Battery, motors and electronics of a pool cleaner live dry in this can. Heights are from its underside.
- It hangs by its lid in a well that is open below, Ø115 at the foot, widening 1° a side.
- Lid: seats at 99; Ø110 spigot, 7.5 deep, with a 107 × 3 O-ring; six ST2.9 screws at radius 65, first at 30°.
- Battery 56 × 70 × 37 at height 13; its cradle's screws at (±37, ±23).
- Charger recess 13 × 8.5, 9 deep, keyed, at (−43, 0). Two Ø2.5 pins at X = −42.5, 7.2 apart, with 1.5 mm O-rings.
- Button: Ø23 through the floor, Ø28 inside; its board at 7.9 on three screws, radius 18.5.
- A stretched collar grips the outside from 52.5 to 57.5 and must not ride up.
- A cased magnet passes 62.5 from the axis and is sensed through the wall.
- Lid, board and cradle fit one way only.
- 0.3 bar outside. 50,000 a year.

A plastic wall lets the magnet's field through, and PC-ABS adds toughness for a can that carries a battery. It is injection moulded with 3.5 mm walls and 1° of draft, which matches the well and leaves 0.5 mm all round.

At 0.3 bar the floor, as a simply supported disc, sees 1.24 × 0.03 × 53.6² / 3.5² = 9 MPa, and perhaps double at the button's hole.

The mouth opens to Ø114.8 for the O-ring. The 2.4 mm gap squeezes the stretched 2.96 mm cord by 19%. A Ø122 flange keeps 3.5 mm of wall round it.

Each charge pin has a gland on the dry side, Ø4.9 and 2 mm deep. Ribs carry the battery at 13 mm, and bosses its cradle. Eight outer ribs end just above the collar and back it. A peg keys the lid, and two inner ribs hold off a board or cradle that is turned round.

CAD program (FreeCAD, mm):

```python
"""Pod. Its underside is at Z = 10, so every Z here is 10 more than the height over the underside."""

import FreeCAD as App
import Part
from FreeCAD import Vector
from math import cos, radians, sin, sqrt, tan

WALL = 3.5
DRAFT = 1
RIB_DRAFT = 0.6  # on ribs, bosses and bores
RIB = 2
COVE = WALL / 2
PLAY = 0.3  # between mouldings that move or slip together
BOSS_D, PILOT_D, CLEAR_D = 6.4, 2.4, 3.3  # for ST2.9 thread-forming screws
SMALL_BOSS_D = 5
SMALL_PILOT_D = 1.8
BOTTOM_Z = 10
POD_R = 57
POD_FLANGE_Z, POD_Z, POD_FLANGE_R = 99, 109, 61
POD_RIBS = [22.5 + a for a in range(0, 360, 45)]  # back the pod's collar
SLEEVE_Z1 = 67.5
FLOOR_Z = BOTTOM_Z + WALL
GLAND_W = 2.4
GLAND_H = 3.6
GLAND_Z, GLAND_LEAD = 103.2, 1
LID_SCREW_R, LID_SCREW_ANGLES, EAR_D = 65, range(30, 360, 60), 9
LID_SPIGOT_R = 55
LID_PEG_R, LID_PEG_ANGLE, LID_PEG_D = 66, 45, 3.5  # on the pod: the lid goes on one way only
BOARD_KEY, CRADLE_KEY = (-46.3, -15, 90), (41, 8, 27)  # x, y and top of the ribs that a board or cradle would stand on if turned round
BUTTON_D = 23
KEYPAD_Z = 17.9
KEYPAD_SCREW_R = 18.5
KEYPAD_ANGLES = (60, 180, 300)
PORT_X, CHARGE_L, CHARGE_W, CHARGE_Z, CHARGE_KEY, CHARGE_PITCH = -43, 13, 8.5, 19, 2.4, 7.2  # the charger's socket
CONTACT_D = 2.5
PIN_GLAND_D = 4.9
PIN_GLAND_H = 2
CELL_D = 18.6
PACK_Z = 23
PACK_W = 3 * CELL_D
PACK_RIB_Y = 28
CRADLE_SCREWS = [(x, y) for x in (-37, 37) for y in (-23, 23)]


def lean(height, angle=DRAFT):
    return height * tan(radians(angle))


def polar(radius, angle):
    return radius * cos(radians(angle)), radius * sin(radians(angle))


def placed(shape, places):
    """A copy of the shape at each place."""
    return [shape.translated(Vector(*p)) for p in places]


def turned(*points):
    """A body of revolution about Z through (radius, z)."""
    outline = [Vector(r, 0, z) for r, z in points]
    face = Part.Face(Part.makePolygon(outline + outline[:1]))
    return face.revolve(Vector(0, 0, 0), Vector(0, 0, 1), 360)


def post(d, base, tip, angle=RIB_DRAFT):
    """A round boss or cored hole, d across at its base."""
    return turned((0, base), (d / 2, base), (d / 2 - lean(abs(tip - base), angle), tip), (0, tip))


def rectangle(length, width, z, corner=0):
    """A rectangular wire about the Z axis, with rounded corners if asked."""
    x, y = length / 2 - corner, width / 2 - corner
    corners = [(x, y), (-x, y), (-x, -y), (x, -y)]
    if not corner:
        points = [Vector(px, py, z) for px, py in corners]
        return Part.makePolygon(points + points[:1])
    arcs = [
        Part.makeCircle(corner, Vector(px, py, z), Vector(0, 0, 1), 90 * i, 90 * i + 90)
        for i, (px, py) in enumerate(corners)
    ]
    edges = []
    for arc, following in zip(arcs, arcs[1:] + arcs[:1]):
        edges += [arc, Part.makeLine(arc.Vertexes[-1].Point, following.Vertexes[0].Point)]
    return Part.Wire(edges)


def block(length, width, base, tip, angle=RIB_DRAFT, corner=0):
    """A rib, box or cored pocket, length by width at its base."""
    inset = lean(abs(tip - base), angle)
    return Part.makeLoft([
        rectangle(length, width, base, corner),
        rectangle(length - 2 * inset, width - 2 * inset, tip, max(corner - inset, 0)),
    ], True, True)


def pilot(mouth, floor, d=PILOT_D):
    """A screw's pilot hole with its lead-in."""
    way = 0.4 if floor > mouth else -0.4
    return turned((0, mouth), (d / 2 + 0.3, mouth), (d / 2, mouth + way), (d / 2 - lean(abs(floor - mouth), 0.5), floor), (0, floor))


def dowel(d, base, tip):
    """A moulded locating peg, d across under its lead-in."""
    way = 0.6 if tip > base else -0.6
    return turned((0, base), (d / 2 + lean(abs(tip - base), 0.5), base), (d / 2, tip - way), (d / 2 - 0.5, tip), (0, tip))


def level(edges, z):
    """The edges that lie flat at that height."""
    return [e for e in edges if abs(e.BoundBox.ZMin - z) < 0.01 and abs(e.BoundBox.ZMax - z) < 0.01]


def ear(ear_r, angle, width=EAR_D):
    """A rounded ear on the pod's flange."""
    z, w = POD_Z - WALL, width / 2
    a, b = Vector(POD_R, -w, z), Vector(ear_r, -w, z)
    c, d = Vector(ear_r, w, z), Vector(POD_R, w, z)
    outline = Part.Wire([
        Part.makeLine(a, b),
        Part.Arc(b, Vector(ear_r + w, 0, z), c).toShape(),
        Part.makeLine(c, d),
        Part.makeLine(d, a),
    ])
    return Part.Face(outline).extrude(Vector(0, 0, WALL)).rotated(Vector(0, 0, 0), Vector(0, 0, 1), angle)


def pod_body(inset=0):
    top = POD_R + lean(POD_Z - BOTTOM_Z) - inset
    return post(2 * top, POD_Z, BOTTOM_Z + inset, DRAFT)


def charge_room(grow=0):
    room = block(CHARGE_W + 2 * grow, CHARGE_L + 2 * grow, BOTTOM_Z, CHARGE_Z + grow, DRAFT, 0.5 + grow)
    return room.translated(Vector(PORT_X, 0, 0))


def contact_places():
    return [(PORT_X + 0.5, s * CHARGE_PITCH / 2) for s in (-1, 1)]


bore, shoulder = LID_SPIGOT_R + GLAND_W, GLAND_Z + GLAND_H
pod = pod_body()
pod = pod.makeFillet(0.6, level(pod.Edges, BOTTOM_Z))
pod = pod.fuse(post(2 * POD_FLANGE_R, POD_Z, POD_FLANGE_Z, DRAFT)).removeSplitter()
pod = pod.makeFillet(COVE / 2, [min(level(pod.Edges, POD_FLANGE_Z), key=lambda e: e.Curve.Radius)])
ears = [ear(LID_SCREW_R, a) for a in LID_SCREW_ANGLES] + [ear(LID_PEG_R, LID_PEG_ANGLE, 2 * LID_PEG_D)]
pod = pod.fuse(ears).removeSplitter()
rib = block(2 * (POD_FLANGE_R - POD_R - PLAY), RIB + 0.4, POD_FLANGE_Z, SLEEVE_Z1).translated(Vector(POD_R, 0, 0))
pod = pod.fuse([rib.rotated(Vector(0, 0, 0), Vector(0, 0, 1), a) for a in POD_RIBS]).removeSplitter()
pod = pod.cut(pod_body(WALL)).removeSplitter()
pod = pod.makeFillet(COVE, level(pod.Edges, FLOOR_Z))

# the O-ring's gland, with its lead-in
pod = pod.cut(turned((0, GLAND_Z), (bore - 0.02, GLAND_Z), (bore + 0.02, shoulder), (bore + GLAND_LEAD, POD_Z), (0, POD_Z)))
pod = pod.cut(placed(post(CLEAR_D, POD_Z, POD_FLANGE_Z, 0), [polar(LID_SCREW_R, a) for a in LID_SCREW_ANGLES]))

# the keys for lid, board and cradle
keys = placed(dowel(LID_PEG_D, POD_Z, POD_Z + WALL), [polar(LID_PEG_R, LID_PEG_ANGLE)])
for x, y, top in (BOARD_KEY, CRADLE_KEY):
    reach = sqrt((POD_R - 1) ** 2 - y ** 2) - abs(x)
    key = block(reach, RIB + lean(top - FLOOR_Z, RIB_DRAFT), FLOOR_Z, top, 0.5)
    keys.append(key.translated(Vector(x + x / abs(x) * reach / 2, y, 0)))
pod = pod.fuse(keys).removeSplitter()

# the button's seat
keypad_screws = [polar(KEYPAD_SCREW_R, a) for a in KEYPAD_ANGLES]
pod = pod.fuse(placed(post(SMALL_BOSS_D, FLOOR_Z, KEYPAD_Z), keypad_screws)).removeSplitter()
pod = pod.cut(placed(pilot(KEYPAD_Z, BOTTOM_Z + 1.8, SMALL_PILOT_D), keypad_screws))
pod = pod.cut(post(BUTTON_D + 0.1, BOTTOM_Z, FLOOR_Z, DRAFT))

# the charger's keyed socket, and the glands of its pins
pod = pod.fuse(charge_room(WALL)).removeSplitter()
pod = pod.cut(charge_room())
charge_key = block(2 * CHARGE_KEY, CHARGE_KEY, CHARGE_Z, BOTTOM_Z, DRAFT)
pod = pod.fuse(charge_key.translated(Vector(PORT_X - CHARGE_W / 2, 0, 0))).removeSplitter()
hole, gland = CONTACT_D / 2 + 0.05, PIN_GLAND_D / 2
pin = turned((0, -WALL), (hole, -WALL), (hole, -PIN_GLAND_H), (gland, -PIN_GLAND_H), (gland, -0.25), (gland + 0.12, 0), (0, 0))
pod = pod.cut(placed(pin, [(x, y, CHARGE_Z + WALL) for x, y in contact_places()]))

# the battery's ribs and the cradle's bosses
pack_ribs = placed(block(PACK_W - 4, RIB, FLOOR_Z, PACK_Z), [(0, -PACK_RIB_Y), (0, PACK_RIB_Y)])
bosses = placed(post(BOSS_D + 0.2, FLOOR_Z, PACK_Z), CRADLE_SCREWS)
pod = pod.fuse(pack_ribs + bosses).removeSplitter()
pod = pod.cut(placed(pilot(PACK_Z, FLOOR_Z), CRADLE_SCREWS))

result = pod.removeSplitter()
Part.show(result)
```
